We need the robot's lower arm, from shoulder axis A2 to elbow axis A3, 1,150 mm above it. Datum: A2, arm upright; x forward, y left, z up, mm; angles run from x toward z.

- A2 reducer: face y −160, spigot 306, nine M20 at radius 107 (42°, 60°, 78°, repeated every 120°), pin 8 at radius 130, 28°. Peak 17,500 Nm.
- A3 reducer: face y −220, spigot 250, fifteen M16 threads on 205, the first at 12°, pin 8 at radius 80, 28°.
- Balance cylinder's eye: 44 wide, 96 round, pin 40 at x −205, z 20, y −255; 46 kN. The pin's flange is held by four M8 on 60, at y −325.
- A2 buffers strike round that pin, at radius 57, y −175: 250 kN, 220 from A2. A3 buffers strike at z 953, radius 29, y −192: 110 kN.
- A 50 conduit runs inside from z 15 to z 1,105; its holders take two M8, 94 apart.
- Hose guard: M8 at x −60 and 70, z 400 and 910, y −362.
- Zeroing pins feel 8 mm notches: A2's in the hub's rim at radius 196, −10°, y −172, A3's at x 0, z 953, y −174.

Build rate is 400 a year, for foundries.

The arm takes 17,500 Nm from the drive and up to 46 kN × 0.206 m = 9,500 Nm from the cylinder, together 27,000 Nm in bending, and must also hide a conduit, so a closed hollow section suits it. It is sand cast flat in ductile iron round one long core, with a small one for the ear's slot. Iron also stands the buffer blows.

At mid-length the section is about 260 × 130 mm with 14 mm walls. With its round corners its section modulus is near 590 cm³, so drive and cylinder together cause about 46 MPa. A stop hit of 250 kN × 0.22 m = 55 kNm on top of them makes 82 kNm, at most 139 MPa there; common ductile iron yields at 250 MPa or more. The size is there for stiffness and for the conduit.

The cylinder's ear is a 120 mm boss with a 52 mm slot, which leaves 4 mm on each side of the eye. Its rounded outside is also the nose that meets the A2 buffers, so no separate stop is needed. A 56 mm boss below the elbow does the same for A3.

Both reducer faces have a 4 mm deep register. At the elbow a recess leaves a 30 mm floor for the M16 screws. Three 16 mm tooling holes hold the casting for machining.

The model, in CadQuery:

```python
"""Link arm."""

import math
import cadquery as cq

SHOULDER = (350, 675)  # A2 from A1 and from the base face
LINK = 1150
DRAFT, STOCK = 2, 3  # degrees; machining stock on castings
LEAD = 0.5
PITCH = {3: 0.5, 4: 0.7, 5: 0.8, 6: 1, 8: 1.25, 10: 1.5, 12: 1.75, 16: 2, 18: 1.5, 20: 2.5, 22: 1.5, 23: 1, 24: 3, 32: 1.5, 40: 1.5, 50: 1.5}
CLEAR = {3: 3.4, 4: 4.5, 5: 5.5, 6: 6.6, 8: 9, 10: 11, 12: 13.5, 16: 17.5, 20: 22, 24: 25}
DOWEL = 8
R2 = {"output": 306, "posts": (107, 20), "dowel": 130}
R3 = {"body": 284, "output": 250, "taps": (15, 205, 16), "dowel": 80}
DOWEL_ANGLE, POST_SPREAD = 28, 18
A3_STOP = {"radius": 197, "nose": 29}
ZERO_POSE = {"A1": 90, "A2": -30, "A3": 0, "A4": 0, "A5": 0, "A6": 0}
GAUGE_FOOT, GAUGE_HEIGHT = (32, 16, 8), 32
GAUGE_REACH = 12
NOTCH = (8, 1.5)
A2_NOTCH, A2_GAUGE = 196, (20, -140)
A2_FACE = -160
BALANCE_Y = -255
LINK_PARTING, HUB, LINK_HEAD = -285, 400, 332
LINK_ROWS = [(-70, -165, 165, -292, -235, 0.8), (40, -192, 192, -326, -208, 0.9), (160, -188, 188, -344, -204, 1), (300, -163, 163, -350, -208, 1),
             (450, -143, 143, -351, -214, 1), (600, -130, 130, -351, -220, 1), (750, -125, 125, -350, -224, 1), (890, -131, 131, -349, -226, 1),
             (1010, -147, 147, -348, -226, 1), (1090, -161, 161, -347, -226, 1)]
LINK_ROOM = [(50, -122, 172, -310, -222, 0.8), (160, -150, 171, -328, -219, 0.9), (300, -149, 149, -335, -222, 1), (450, -129, 129, -337, -228, 1), (600, -116, 116, -337, -234, 1),
             (750, -111, 111, -336, -238, 1), (890, -117, 117, -334, -240, 1), (1010, -132, 132, -333, -241, 1), (1065, -141, 141, -332, -241, 1)]
LINK_MOUTHS = [((8, -270), 130, 76, 20, 150), ((0, -293), 104, 66, 990, 1060)]  # centre, width, depth, from, to
LINK_LUG, LINK_HEEL = (0, LINK + LINK_HEAD / 2 - 4), (0, -176)  # with the ear: three tooling holes
DISH, DISH_RADIUS, DISH_FLOOR = (-15, -95), 175, -210
EAR, EAR_D, EAR_FACE, EAR_SLOT, EAR_DEPTH = (-205, 20), 120, -325, 52, 115
EAR_GAP = [(-140, -70, 20), (-138, 45, 50), (-215, 215, 20), (-330, 215, 20), (-330, -70, 20)]
PIN_SCREWS = (4, 60, 8)
A3_FACE, RECESS, RECESS_FLOOR = -220, 246, -250
A3_NOSE_FACE, HUB_CLAMP, ELBOW_CLAMP = -174, (-227, (8, 15)), (0, LINK - 45)  # the conduit's holders lie in line with the mouths
GUARD_FACE = -362
GUARD_SCREWS = [(x, z) for x in (-60, 70) for z in (400, 910)]
ROD = 40
CONDUIT = 50


def polar(radius, angle, centre=(0, 0)):
    return centre[0] + radius * math.cos(math.radians(angle)), centre[1] + radius * math.sin(math.radians(angle))


def ring(pattern, centre=(0, 0), phase=0.5):
    """Points of a bolt circle (count, circle, ...), the first one phase of a step from the first axis."""
    count, circle = pattern[:2]
    return [polar(circle / 2, 360 * (k + phase) / count, centre) for k in range(count)]


def spot(way, level, at=(0, 0)):
    """A place on the face that looks along way; at holds the other two coordinates."""
    axis, normal = "XYZ".index(way[1]), [0, 0, 0]
    origin = (*at[:axis], level, *at[axis:])
    normal[axis] = 1 if way[0] == "+" else -1
    return cq.Plane(origin, (0, 1, 0) if axis == 0 else (1, 0, 0), tuple(normal)).location


def spots(way, level, points=((0, 0),)):
    return [spot(way, level, at) for at in points]


def shift(x, y, z):
    return cq.Location((x, y, z))


def turn(axis, angle):
    return cq.Location((0, 0, 0), axis, angle)


def lean(height):
    return abs(height) * math.tan(math.radians(DRAFT))


def outline(points):
    """A sketch through (x, y) or (x, y, corner radius)."""
    sketch = cq.Sketch().face(cq.Wire.makePolygon([cq.Vector(p[0], p[1]) for p in points], close=True))
    for x, y, radius in (p for p in points if len(p) == 3):
        sketch = sketch.reset().vertices(cq.selectors.NearestToPointSelector((x, y, 0))).fillet(radius)
    return sketch.reset()


def section(place, low, high, near, far, full):
    """A casting's section: round at fullness 0, nearly square at 1, drafted both ways from the parting."""
    middle, half, edges = (low + high) / 2, (high - low) / 2, []
    side, corner = 0.414 + 0.5 * full, 0.776 + 0.224 * full
    quarter = [(1, 0), (1, side), (corner, corner), (side, 1), (0, 1)]
    for hand, crown, way in ((1, near, 1), (-1, near, -1), (-1, far, 1), (1, far, -1)):
        rise = crown - LINK_PARTING
        edges.append(cq.Edge.makeBezier([cq.Vector(middle + hand * u * (half - lean(v * rise)), LINK_PARTING + v * rise, place)
                                         for u, v in quarter[::way]]))
    return cq.Wire.assembleEdges(edges)


def lofted(rows):
    return cq.Workplane(obj=cq.Solid.makeLoft([section(*row) for row in rows]))


def spun(places, points):
    """A profile (r, z) revolved about the z of each place."""
    solid = cq.Workplane("XZ").placeSketch(outline(points)).revolve(360, (0, 0, 0), (0, 1, 0)).val()
    return cq.Workplane("XY").newObject([solid.moved(at) for at in places])


def bosses(places, d, height, edge=2, stock=STOCK):
    """Drafted bosses that reach down by height from their faces, with stock on top."""
    return spun(places, [(0, -height), (d / 2 + lean(height + stock), -height), (d / 2, stock, edge), (0, stock)])


def faced(places, d, stock=STOCK):
    """Takes the stock off a round face."""
    return spun(places, [(0, 0), (d / 2, 0), (d / 2, stock + 1), (0, stock + 1)])


def bored(places, d, depth, lead=LEAD):
    return spun(places, [(0, 0), (d / 2 + lead, 0), (d / 2, -lead), (d / 2, -depth), (0, -depth)])


def drilled(places, d, depth):
    return spun(places, [(0, 0), (d / 2, 0), (d / 2, -depth), (0, -depth - 0.3 * d)])


def reamed(places, d, depth):
    return drilled(places, d, depth + 1)


def tapped(places, size, depth):
    pitch = PITCH[size]
    core, floor = (size - pitch) / 2, depth + 2 * pitch
    return spun(places, [(0, 0), (size / 2, 0), (size / 2, -depth), (core, -depth), (core, -floor), (0, -floor - 0.6 * core)])


def post_holes(r):
    return [polar(r["posts"][0], post + k * POST_SPREAD) for post in (60, 180, 300) for k in (-1, 0, 1)]


def notch(axis):
    """A drill's cone: the axis is at its zeroing angle where the pin goes in deepest."""
    return drilled([NOTCHES[axis] * shift(0, 0, 1)], NOTCH[0], NOTCH[1] + 1)


def clamp_screws(hose, centre):
    return [(centre[0] + way * (hose / 2 + 22), centre[1]) for way in (-1, 1)]


ELBOW = (0, LINK)
GAUGE_BACK = GAUGE_FOOT[0] / 2 + GAUGE_REACH
GAUGE_SEATS = {"A2": spot("-Y", A2_GAUGE[1], polar(A2_NOTCH + GAUGE_BACK, A2_GAUGE[0], SHOULDER)) * turn((0, 0, 1), A2_GAUGE[0] + 180),
               "A3": spot("-Z", GAUGE_HEIGHT - A3_STOP["radius"], (0, A3_NOSE_FACE + GAUGE_BACK)) * turn((0, 0, 1), 90)}
# Where a zeroing gauge's cartridge screws in, seen from the foot of the gauge's holder
CARTRIDGE_SEAT = spot("-X", GAUGE_FOOT[0] / 2, (0, GAUGE_HEIGHT))
FELT = {axis: seat * CARTRIDGE_SEAT * shift(0, 0, -GAUGE_REACH) for axis, seat in GAUGE_SEATS.items()}
NOTCHES = {"A2": turn((0, 1, 0), -ZERO_POSE["A2"]) * shift(-SHOULDER[0], 0, -SHOULDER[1]) * FELT["A2"],
           "A3": shift(0, 0, LINK) * FELT["A3"]}
HUB_CLAMP_SEATS = spots("-Y", HUB_CLAMP[0], clamp_screws(CONDUIT, HUB_CLAMP[1]))
ELBOW_CLAMP_SEATS = spots("-Y", RECESS_FLOOR, clamp_screws(CONDUIT, ELBOW_CLAMP))


def link_core():
    core = (
        lofted(LINK_ROOM)
        .cut(spun(spots("-Y", DISH_FLOOR, [DISH]), [(0, 0), (DISH_RADIUS + 15, 0), (DISH_RADIUS + 55, 150), (0, 150)]))
        .cut(cq.Workplane("XZ", origin=(0, A3_FACE, LINK)).circle((RECESS + 34) / 2).extrude(140))
    )
    for (x, y), width, depth, low, high in LINK_MOUTHS:
        core = core.union(cq.Workplane("XY", origin=(x, y, low)).rect(width, depth).extrude(high - low).edges("|Z").fillet(30))
    return core


def link_dish():
    step = outline([(DISH_FLOOR, -HUB), (DISH_FLOOR, -62, 25), (DISH_FLOOR - 150, -40), (DISH_FLOOR - 150, -HUB)])
    return (
        spun(spots("-Y", DISH_FLOOR, [DISH]), [(0, 0), (DISH_RADIUS, 0, 25), (DISH_RADIUS + 40, 150), (0, 150)])
        .union(cq.Workplane("YZ", origin=(-HUB, 0, 0)).placeSketch(step).extrude(2 * HUB))
    )


def link_body():
    crown = [(LINK + z, -x, x, -346, -226, 1) for x, z in (polar(LINK_HEAD / 2, a) for a in (0, 18, 36, 54, 70, 84))]
    reach = A2_FACE + 4 + STOCK - LINK_PARTING
    body = (
        lofted(LINK_ROWS + crown)
        .union(spun(spots("+Y", LINK_PARTING),
                    [(0, -18), (HUB / 2 - lean(18), -18, 16), (HUB / 2, 0), (HUB / 2 - lean(reach), reach, 6), (0, reach)]))
        .cut(link_dish())
    )
    for centre, d, near, far in ((EAR, EAR_D, EAR_FACE - STOCK, A2_FACE + 3), (LINK_LUG, 52, -350, -222)):
        low, high = near - LINK_PARTING, far - LINK_PARTING
        body = body.union(spun(spots("+Y", LINK_PARTING, [centre]),
                               [(0, low), (d / 2 - lean(low), low, 12), (d / 2, 0), (d / 2 - lean(high), high, 6), (0, high)]))
    return (
        body
        .union(bosses(spots("+Y", A3_FACE + 4, [ELBOW]), R3["body"], 40, 4))
        .union(bosses([NOTCHES["A3"]], 2 * A3_STOP["nose"] - 2, 60, 5, 0))
        .union(bosses(HUB_CLAMP_SEATS, 26, 20))
        .union(bosses(spots("-Y", GUARD_FACE, GUARD_SCREWS), 30, 22))
        .cut(spun(spots("-Y", RECESS_FLOOR, [ELBOW]),
                  [(0, STOCK), (RECESS / 2, STOCK, 4), (RECESS / 2 + lean(110), 110), (0, 110)]))
    )


def link_slot():
    return cq.Workplane("XZ", origin=(0, BALANCE_Y + EAR_SLOT / 2, 0)).placeSketch(outline(EAR_GAP)).extrude(EAR_SLOT)


ear, guard = spots("-Y", EAR_FACE, [EAR]), spots("-Y", GUARD_FACE, GUARD_SCREWS)
link = link_body().cut(link_core()).cut(link_slot())
for r, level, centre, d in ((R2, A2_FACE, (0, 0), HUB), (R3, A3_FACE, ELBOW, R3["body"] + 6)):
    seat = spots("+Y", level + 4, [centre])
    link = (
        link
        .cut(faced(seat, d))
        .cut(bored(seat, r["output"], 4))
        .cut(reamed(spots("+Y", level, [polar(r["dowel"], DOWEL_ANGLE, centre)]), DOWEL, 9))
    )
link = (
    link
    .cut(tapped(spots("+Y", A2_FACE, post_holes(R2)), R2["posts"][1], 34))
    .cut(faced(spots("-Y", RECESS_FLOOR, [ELBOW]), RECESS - 10))
    .cut(drilled(spots("+Y", A3_FACE, ring(R3["taps"], ELBOW)), CLEAR[16], A3_FACE - RECESS_FLOOR + 1))
    .cut(faced(ear, EAR_D - 16, 12))
    .cut(bored(ear, ROD, EAR_DEPTH))
)
for at, start, depth in ((EAR, A2_FACE + 7, 177), (LINK_HEEL, A2_FACE + 8, 62), (LINK_LUG, A3_FACE, 132)):
    link = link.cut(drilled(spots("+Y", start, [at]), 16, depth))
link = (
    link
    .cut(faced(guard, 36))
    .cut(tapped(spots("-Y", EAR_FACE, ring(PIN_SCREWS, EAR)) + guard, 8, 17))
    .cut(faced(HUB_CLAMP_SEATS, 30))
    .cut(tapped(HUB_CLAMP_SEATS + ELBOW_CLAMP_SEATS, 8, 12))
    .cut(notch("A2"))
    .cut(notch("A3"))
)

result = link
```
